- End wall of a steel tray that holds twelve lead-acid cells; a crane lifts the tray by its two ends.
- Datum: middle of the tray's underside.
- It closes a U-shaped trough 326 mm wide and 280 mm high outside, with 6 mm outer radii at the bottom corners.
- The cells' tops are 263 mm up. A lid over them ends 22 mm short of the wall's inner face, and the crane hook enters there.
- In the vehicle, one of the tray's two end walls meets a 40 mm rubber buffer, centred 31 mm up.
- Room under the vehicle's deck, where the tray runs out sideways: 323 mm above the tray's underside.
- Lifted mass: 220 kg, so 1.1 kN at each end.
- Acid splashes are possible. 120 a year.

The wall and the lifting eye can be one piece, which saves a welded lug and its inspection. I laser-cut it from 3 mm S235, weld it to the trough and coat the whole tray against acid.

The outline follows the trough, 326 × 280 mm, with the same 6 mm bottom corners. In the middle it rises to 310 mm as a lug about 120 mm wide, which still passes 13 mm under the deck's lowest part. The hook slot is 60 × 22 mm with rounded corners. Its lower edge is at 270 mm, 7 mm above the cells.

That leaves an 18 mm bridge over the slot. Taken as a simple beam, it sees 1,100 × 60/4 = 16.5 N m on 3 × 18²/6 = 162 mm³, or 102 MPa. That holds for a straight upward pull only, so the two hooks must hang from a lifting beam as long as the tray: a two-legged chain with its legs at 45° would also pull each 3 mm wall inward with 1.1 kN. A 10 mm radius on each side runs the lug into the wall without a notch.

The model, in build123d:

```python
"""Tray end, drawn flat: x runs across the tray from its middle, y is the height above its underside, and z = 0 is the wall's inner face."""

from functools import cache
from build123d import *

TRAY_W = 326
TRAY_H = 280
TRAY_T = 3
LUG_W, LUG_TOP, LUG_SLOT_W, LUG_SLOT_Z = 120, 310, 60, (270, 292)
Z = Vector(0, 0, 1)


def across(size):
    return -size / 2, size / 2


def outline(points, radius=0, plane=Plane.XY):
    """A closed sketch; a third number on a point is that corner's radius."""
    with BuildSketch(plane) as sketch:
        with BuildLine():
            Polyline(*[p[:2] for p in points], close=True)
        make_face()
        for p in points:
            if r := p[2] if len(p) > 2 else radius:
                fillet(sketch.vertices().sort_by_distance((p[0], p[1], 0))[0], r)
    return sketch.sketch


def slab(xs, ys, zs, radius, axis="z", mode=Mode.ADD):
    """A box whose edges along one axis are rounded."""
    us, vs, ws, plane = {"x": (ys, zs, xs, Plane.YZ), "y": (xs, zs, [-y for y in ys], Plane.XZ), "z": (xs, ys, zs, Plane.XY)}[axis]
    with BuildSketch(plane.offset(min(ws))) as sketch:
        with Locations((sum(us) / 2, sum(vs) / 2)):
            RectangleRounded(abs(us[1] - us[0]), abs(vs[1] - vs[0]), radius)
    extrude(sketch.sketch, abs(ws[1] - ws[0]), dir=plane.z_dir, mode=mode)


@cache
def make_tray_end():
    with BuildPart() as p:
        half = [(TRAY_W / 2, 0, 2 * TRAY_T), (TRAY_W / 2, TRAY_H, 2 * TRAY_T), (LUG_W / 2 + 20, TRAY_H, 10), (LUG_W / 2, LUG_TOP, 20)]
        extrude(outline(half + [(-x, y, r) for x, y, r in half[::-1]]), TRAY_T, dir=Z)
        slab(across(LUG_SLOT_W), LUG_SLOT_Z, (0, TRAY_T), 10, mode=Mode.SUBTRACT)  # for the crane hook, clear above the cells
    return p.part


result = make_tray_end()
```
